An upright air cylinder takes the weight of a robot's vertical arm, and this part carries it on the back of a steel head plate. The cylinder stands with its rod downward and its axis 29 mm from the plate's face. Its front end is 54 mm square, with a collar 35 mm across and 21 mm long, and four M6 threads at ±19 mm both ways from the axis. The head plate ends 36 mm to one side of the axis.

The cylinder presses down with 420 N in work, and 633 N if its regulator is opened fully. It weighs 6.8 kg with its rod and is 1.4 m tall. At the robot's end stops it is halted at about 18 m/s² square to the plate and 34 m/s² along it. A fork on the plate, 0.36 m higher up, leaves its barrel 1.8 mm of play. The rod must be free to line up with the arm's rails. Build rate: 40 a year.

The cylinder pushes straight down close to the head plate, so a short, thick bracket is enough. I laser-cut it from 12 mm S235 and weld one edge to the plate. A square edge would leave no room for the weld on top: the cylinder's end stands 2 mm from the plate, and a 4 mm fillet would reach 2 mm under it. So the top edge at the plate has a 4 mm bevel at 45°, which is filled with weld and ground flush; a 4 mm fillet goes underneath, 1 mm clear of the screw heads.

It measures 65 x 72 mm. The width ends flush with the head plate's edge, and 9 mm of rim stays on the cylinder's three free sides. The cylinder's push gives a moment at the weld of at most 633 N x 29 mm = 18 N m. In a section 72 mm wide and 12 mm thick this gives about 11 MPa, so the shelf hardly tilts the long cylinder. The end stops load it far more, and the shelf bears this alone, as the cylinder sways less than the fork's play. Square to the plate, 6.8 kg x 18 m/s² x 0.71 m = 87 N m adds to the 18 N m, and the 105 N m give about 61 MPa. Along the plate, 6.8 kg x 34 m/s² x 0.71 m = 164 N m twists the shelf, with about 53 MPa of shear. S235 yields at 235 MPa, or about 135 MPa in shear, so 12 mm is enough.

The collar passes through a 35.5 mm hole and comes out below. Four 6.6 mm holes take M6 screws from underneath, where they can be reached with the cylinder standing in place. The play in all five holes lets the cylinder shift a little before its screws are tightened.

CAD program (build123d, mm):

```python
"""Balance shelf."""

from collections import namedtuple
from functools import cache
from build123d import *

X, Y, Z = Vector(1, 0, 0), Vector(0, 1, 0), Vector(0, 0, 1)
SIDES = (-1, 1)
CLEARANCE = {3: 3.4, 4: 4.5, 5: 5.5, 6: 6.6, 8: 9, 10: 11, 14: 15.5}
SEAT = 1
PLATE = 15
ARM_NOSE = 407
HEAD_X = ARM_NOSE + PLATE - SEAT
BALANCE_X = 392
BALANCE_SHELF_T = 12
BALANCE_RIM = 9
BALANCE_BEVEL = 4  # for the weld on top, which is ground flush under the cylinder
AirCylinder = namedtuple("AirCylinder", "bore stroke width depth body cap screws collar collar_l rod thread pitch thread_l")
BALANCE = AirCylinder(40, 1310, 54, 54, 1415, 33, 38, 35, 21, 16, 12, 1.25, 32)
BALANCE_SCREWS = [(i * BALANCE.screws / 2, j * BALANCE.screws / 2) for i in SIDES for j in SIDES]
LOW = (Align.CENTER, Align.CENTER, Align.MIN)


def on(point, way=Z, x=None):
    """The place at a point whose z points along `way`."""
    return Location(Plane(origin=point, x_dir=x or (Y if abs(way.X) > 0.9 else X), z_dir=way))


def flat(points, z=0, offset=(0, 0)):
    return [(x + offset[0], y + offset[1], z) for x, y in points]


def block(x0, x1, y0, y1, z0, z1, mode=Mode.ADD):
    with Locations(((x0 + x1) / 2, (y0 + y1) / 2, (z0 + z1) / 2)):
        Box(abs(x1 - x0), abs(y1 - y0), abs(z1 - z0), mode=mode)


def boss(points, way, d, length, mode=Mode.ADD):
    with Locations(*[on(p, way) for p in points]):
        Cylinder(d / 2, length, align=LOW, mode=mode)


def drill(points, way, d, depth):
    boss(points, way, d, depth, Mode.SUBTRACT)


@cache
def make_balance_shelf():
    half = BALANCE.width / 2 + BALANCE_RIM
    with BuildPart() as shelf:
        block(-half, HEAD_X - BALANCE_X, -half, half, -BALANCE_SHELF_T, 0)
        chamfer(shelf.edges().filter_by(Axis.Y).group_by(Axis.Z)[-1].sort_by(Axis.X)[-1], BALANCE_BEVEL)  # top edge at the head plate
        drill([(0, 0, 0)], -Z, BALANCE.collar + 0.5, BALANCE_SHELF_T)
        drill(flat(BALANCE_SCREWS), -Z, CLEARANCE[6], BALANCE_SHELF_T)
    return shelf.part


result = make_balance_shelf()
```
